On the right side of a grinding robot's turret, a 60 mm conduit is held by two clamps. This part carries them on top of an upright steel flange, 8 mm thick and 230 mm long, whose top edge is level. Measured inward from the flange's middle plane and rearward from its front end, the clamps stand at (85, 40) and (220, 190). Each has a 46 × 50 mm foot, tapped M12 from below and turned 48° to the flange, and holds the conduit's centre 75 mm above it. The conduit can pull each clamp with 200 N in any direction. The air is full of grinding dust. 40 are needed a year.

Both clamps lie on the same side of the flange, so the part is a cantilever plate. I laser cut it from 8 mm S355 and weld it along the flange's top edge, so it needs no bend and no tooling.

Two pulls of 200 N, at most 234 and 116 mm from the weld, bend it there with 70 N m. Over a section of 230 × 8 mm that is 29 MPa, and the far clamp sinks about 0.5 mm.

The conduit also pulls upward, which would open a single outer fillet at its root: with a throat of 3.5 mm, 70 N m bend it with 150 MPa. So I weld the flange's inner face to the plate as well, over the full 230 mm and with the same 5 mm leg. The two welds then take the moment as a couple, 8 mm apart or more, with at most 11 MPa.

The plate is 280 × 230 mm. It passes the flange's outer face by 6 mm, which leaves a ledge for the outer fillet weld, and it runs 50 mm past the far clamp's centre, so the turned foot is fully supported. Two 13.5 mm holes take the clamps' M12 screws from below. The corners are rounded to 6 mm.

The part in CadQuery (millimetres):

```python
"""Clamp shelf, drawn in the robot's axes: x points outward, y rearward and z up.

The flange's middle plane is x = 720, its front end y = -450 and its top edge z = 615.
"""

import cadquery as cq

CLEAR = {3: 3.4, 4: 4.5, 5: 5.5, 6: 6.6, 8: 9, 10: 11, 12: 13.5, 16: 17.5, 20: 22}

BRACKET = 8
SIDE_BRACKET_Y = (-450, -220)
SHELF_X, SHELF_CLAMPS = (450, 730), [(635, -410), (500, -260)]

top = 615

result = (
    cq.Workplane("XY", origin=(SHELF_X[0], SIDE_BRACKET_Y[0], top))
    .box(SHELF_X[1] - SHELF_X[0], SIDE_BRACKET_Y[1] - SIDE_BRACKET_Y[0], BRACKET, centered=False)
    .edges("|Z")
    .fillet(6)
    .faces(">Z")
    .workplane(origin=(0, 0, 0))
    .pushPoints(SHELF_CLAMPS)
    .hole(CLEAR[12])
)
```
